The part is the hand lever and crank of a toggle press. Datum: its pivot, with the lever open; up and back are positive.

- Pivot: a hard bush, Ø8.9 mm, in a slot 7.7 mm wide, with a disc spring 0.85 mm high on each side of the lever.
- Crank pin: the same bush size, 20.9 up and 1.5 back (21 mm from the pivot), between links 6.5 mm apart.
- Stop: a flat wall 10.6 back, ending 15.4 above the pivot. The lever must rest on it when open, leaning 4° back, and again after 187°, with the crank pin 3° past the line of thrust.
- Grip: its axis passes through the crank pin and leans 45° back. Its socket, 12.45 × 6.4 mm and 71 mm deep, starts 39 mm from that pin. A 4 mm cross pin sits 22 mm inside.

The hand pulls 150 N, 156 mm from the crank pin. The toggle's thrust is 3,000 N. 4,000 a year.

Everything lies in one plane, so the lever is a flat profile, laser cut from 6 mm S355. That thickness fills the slot between its disc springs, runs free between the links and fits the socket.

The stop sets the crank's half-width. With the pin 3° past the line, it lies 21 × sin 3° = 1.1 mm toward the wall, so the eye's radius is 10.6 − 1.1 = 9.5 mm. The opposite edge meets the wall's upper end at 4° when open.

The tang is 12 mm wide and 110 mm long from the crank pin. Beside the eye, 150 N × 147 mm on 144 mm³ gives 153 MPa, well under yield. Radii of 8 and 3 mm ease its root.

The two 9 mm pivot holes are reamed in one jig, which keeps the 21 mm between them true. Thrust bears on 9 × 6 mm, or 56 MPa. The lever is zinc plated.

The model, in FreeCAD:

```python
"""Lever, open and lying flat: the origin is on the pivot's axis at mid-thickness, x runs back and y up (CRANK_Y and CRANK_Z)."""

from math import cos, radians, sin
import FreeCAD as App
import Part
from FreeCAD import Vector

CRANK = 21
OPEN = 4
LEAN = 45
LEVER_T, EYE_R, TANG_W, GRIP_FROM, TANG_IN, TANG_PIN, GRIP_PIN_D = 6, 9.5, 12, 39, 71, 22, 4
BUSH_D = 9  # holes for the hard 8.9 mm bushes, on which the lever turns
CRANK_Y, CRANK_Z = CRANK * sin(radians(OPEN)), CRANK * cos(radians(OPEN))
TANG = App.Placement(
    Vector(CRANK_Y, CRANK_Z, 0),
    App.Rotation(Vector(0, 0, 1), -LEAN),
)
LEVER_PINS = [Vector(0, 0, 0), Vector(CRANK_Y, CRANK_Z, 0)]
GRIP_PIN = TANG.multVec(Vector(0, GRIP_FROM + TANG_PIN, 0))


def upright_edges(shape):
    return [e for e in shape.Edges if e.BoundBox.ZLength > LEVER_T / 2]


def fillet_nearest(shape, point, radius):
    edge = min(upright_edges(shape), key=lambda e: e.CenterOfMass.distanceToPoint(point))
    return shape.makeFillet(radius, [edge])


def lever_blank():
    z = -LEVER_T / 2
    outline = [
        Part.LineSegment(Vector(EYE_R, 0, z), Vector(EYE_R, CRANK, z)),
        Part.Arc(Vector(EYE_R, CRANK, z), Vector(0, CRANK + EYE_R, z), Vector(-EYE_R, CRANK, z)),
        Part.LineSegment(Vector(-EYE_R, CRANK, z), Vector(-EYE_R, 0, z)),
        Part.Arc(Vector(-EYE_R, 0, z), Vector(0, -EYE_R, z), Vector(EYE_R, 0, z)),
    ]
    eyes = Part.Face(Part.Wire([c.toShape() for c in outline])).extrude(Vector(0, 0, LEVER_T))
    eyes = eyes.rotated(Vector(0, 0, 0), Vector(0, 0, 1), -OPEN)

    tang = Part.makeBox(TANG_W, GRIP_FROM + TANG_IN, LEVER_T, Vector(-TANG_W / 2, 0, z))
    tang = tang.makeFillet(3, upright_edges(tang))
    tang.Placement = TANG

    left = TANG.multVec(Vector(-TANG_W / 2, EYE_R, 0))
    right = TANG.multVec(Vector(TANG_W / 2, EYE_R, 0))
    blank = eyes.fuse(tang).removeSplitter()
    blank = fillet_nearest(blank, left, 8)
    return fillet_nearest(blank, right, 3)


def pin_hole(pin, diameter):
    return Part.makeCylinder(diameter / 2, 2 * LEVER_T, pin - Vector(0, 0, LEVER_T))


lever = lever_blank()
for pin in LEVER_PINS:
    lever = lever.cut(pin_hole(pin, BUSH_D))
lever = lever.cut(pin_hole(GRIP_PIN, GRIP_PIN_D))

result = lever
Part.show(result)
```
